At the back of a roller-deck robot stands a housing with the operator's controls, and this piece closes its top and its front. Origin: robot centre, ground level, y to the rear. The housing's outer shell has inner faces at x ±313.5 and y 428.5, with 45 degree corner cuts of about 39, and its top edge is at z 902. The front face should lie at y 322.

Below, the deck's top is at z 800. M4 screws of the guide rail's support clamp this piece there, at x ±42.5 and ±212.5, y 314.5.

The top carries 22 mm controls: stop buttons at (±243, 377), a signal tower at (150, 374), a key switch at (-138, 384) and a reset button at (-54, 382). Under the tower a steel doubler, 70 x 92 and 3.04 thick, is welded to the top, to take knocks on the tower. Antennas with 6.35 mm threads go at (±192, 337). Two sensor cables leave forwards at x ±297, z 809, through 18 x 9 grommets. A stop button may be struck with 100 N. Indoor use; 100 a year.

Top and front are one bent sheet of 1.52 mm DC01, so the edge that faces the load is a smooth bend and has no seam. The top follows the shell's plan, cut corners included, lies just inside it and is welded in.

At the bottom, the front face turns forward into a foot 516 mm wide on the deck. The rail support's screws pass through it, so the housing needs no screws of its own there. The foot stops short of the sides, with a relief at each end.

A stop button stands midway between the front bend and the welded rear edge, about 106 apart. A strip as wide as that span, less the button's hole, sees some 82 MPa from a 100 N blow, so the thin sheet will do. The signal tower has a longer lever, and is left to the doubler under it.

The controls get 22.3 mm holes and the antennas 6.5. All are laser-cut in the flat, and the piece is coated together with the shell.

The part in FreeCAD (millimetres):

```python
"""Rear cap. Drawn turned half round about z from the robot's axes: here y points to the front, and x is reversed too."""

import math

import FreeCAD as App
import Part
from FreeCAD import Vector

SKIN = 1.52
PLATE = 3.04
BEND_R = {SKIN: 1.5}  # inside radius for each gauge
CLEAR = {3: 3.4, 4: 4.5, 5: 5.5, 6: 6.6, 8: 9}  # clearance holes
SEAM, RELIEF = 0.25, 2  # half the gap between covers; width of a bend relief
HALF_W, CORNER = 315, 40
DRAIN_D = 5
BODY_Y = 430
REAR_TOP, REAR_FRONT = 902, 322
STOP_REAR, TOWER_AT, KEY_AT, BUTTON_AT, ANTENNA_AT = (243, 377), (150, 374), (-138, 384), (-54, 382), (192, 337)
PANEL_HOLE = 22.3
GROMMET_X, GROMMET_Z, GROMMET_W, GROMMET_H, CAP_HOLE = 297, 809, 18, 9, (255, 812)
INNER_X = HALF_W - SKIN
DECK_TOP = 800
PITCH = 85
SUPPORT_X = 258
SUPPORT_Y = 304
SUPPORT_SCREW_Y = 314.5
UP = Vector(0, 0, 1)
RIGHT = Vector(1, 0, 0)
BACK = Vector(0, 1, 0)
SIDES = (1, -1)


def at_front(places):
    """Places on the top, turned half round to the front."""
    return [Vector(-x, -y, REAR_TOP) for x, y in places]


STOPS = [(s * STOP_REAR[0], STOP_REAR[1]) for s in SIDES]
ANTENNAS = [(s * ANTENNA_AT[0], ANTENNA_AT[1]) for s in SIDES]
SUPPORT_SCREWS = [Vector(k * PITCH, -SUPPORT_SCREW_Y, DECK_TOP + SKIN + PLATE) for k in (-2.5, -0.5, 0.5, 2.5)]  # between the rollers' screws


def block(x0, x1, y0, y1, z0, z1):
    return Part.makeBox(x1 - x0, y1 - y0, z1 - z0, Vector(x0, y0, z0))


def holes(d, places, way=UP, depth=16):
    """Holes from each place down into the piece."""
    return [Part.makeCylinder(d / 2, depth, p, way * -1) for p in places]


def rounded(corners):
    """A face with the given corners, each a point and its radius."""
    arcs = []
    for k, (p, r) in enumerate(corners):
        if r == 0:
            arcs.append((p, None, p))
            continue
        a = (corners[k - 1][0] - p).normalize()
        b = (corners[(k + 1) % len(corners)][0] - p).normalize()
        half = a.getAngle(b) / 2
        first = p + a * (r / math.tan(half))
        last = p + b * (r / math.tan(half))
        middle = p + (a + b).normalize() * (r / math.sin(half) - r)
        arcs.append((first, middle, last))
    edges = []
    for k, (first, middle, last) in enumerate(arcs):
        edges.append(Part.LineSegment(arcs[k - 1][2], first).toShape())
        if middle is not None:
            edges.append(Part.Arc(first, middle, last).toShape())
    return Part.Face(Part.Wire(edges))


def bent(points, t, half_w):
    """A sheet with one square bend along points (y, z), with the metal inside the bend."""
    start, corner, end = [Vector(-half_w, y, z) for y, z in points]
    a = (corner - start).normalize()
    b = (end - corner).normalize()
    section = rounded([
        (start, 0),
        (corner, BEND_R[t] + t),
        (end, 0),
        (end - a * t, 0),
        (corner + b * t - a * t, BEND_R[t]),
        (start + b * t, 0),
    ])
    return section.extrude(RIGHT * (2 * half_w))


def nose(y_face, y_ends, inset=0):
    """The plan of a cover that wraps round the front, from its left end to its right."""
    x, y, cut = HALF_W - inset, y_face - inset, CORNER - inset * (2 - math.sqrt(2))
    return [(-x, -y_ends), (-x, cut - y), (cut - x, -y), (x - cut, -y), (x, cut - y), (x, -y_ends)]


def housing_foot(housing, y_lip):
    """The foot under a housing's lip, by which the rail support's screws hold it"""
    root = DECK_TOP + SKIN + BEND_R[SKIN]
    relief = block(-SUPPORT_X - RELIEF, SUPPORT_X + RELIEF, y_lip - SKIN, y_lip, DECK_TOP, root + 1)
    foot = bent([(y_lip - SKIN, root + 2), (y_lip - SKIN, DECK_TOP), (-SUPPORT_Y, DECK_TOP)], SKIN, SUPPORT_X)
    return housing.cut(relief).fuse(foot).removeSplitter()


cap = bent([(-REAR_FRONT, DECK_TOP + 2 * SEAM), (-REAR_FRONT, REAR_TOP), (-BODY_Y, REAR_TOP)], SKIN, INNER_X)

# it lies inside the rear cover
plan = rounded([(Vector(x, y, 0), BEND_R[SKIN] if y < -REAR_FRONT - 1 else 0) for x, y in nose(BODY_Y, REAR_FRONT, SKIN)])
cap = cap.common(plan.extrude(UP * REAR_TOP))
cap = housing_foot(cap, -REAR_FRONT)

cutters = holes(PANEL_HOLE, at_front([*STOPS, TOWER_AT, KEY_AT, BUTTON_AT]))
cutters += holes(6.5, at_front(ANTENNAS))  # SMA bulkheads
for s in SIDES:
    cutters.append(block(
        s * GROMMET_X - GROMMET_W / 2, s * GROMMET_X + GROMMET_W / 2,
        -REAR_FRONT - 4, -REAR_FRONT + 4,
        GROMMET_Z - GROMMET_H / 2, GROMMET_Z + GROMMET_H / 2,
    ))
cutters += holes(DRAIN_D, [Vector(s * CAP_HOLE[0], -REAR_FRONT, CAP_HOLE[1]) for s in SIDES], BACK)
cutters += holes(CLEAR[4], SUPPORT_SCREWS)

result = cap.cut(cutters).removeSplitter()
Part.show(result)
```
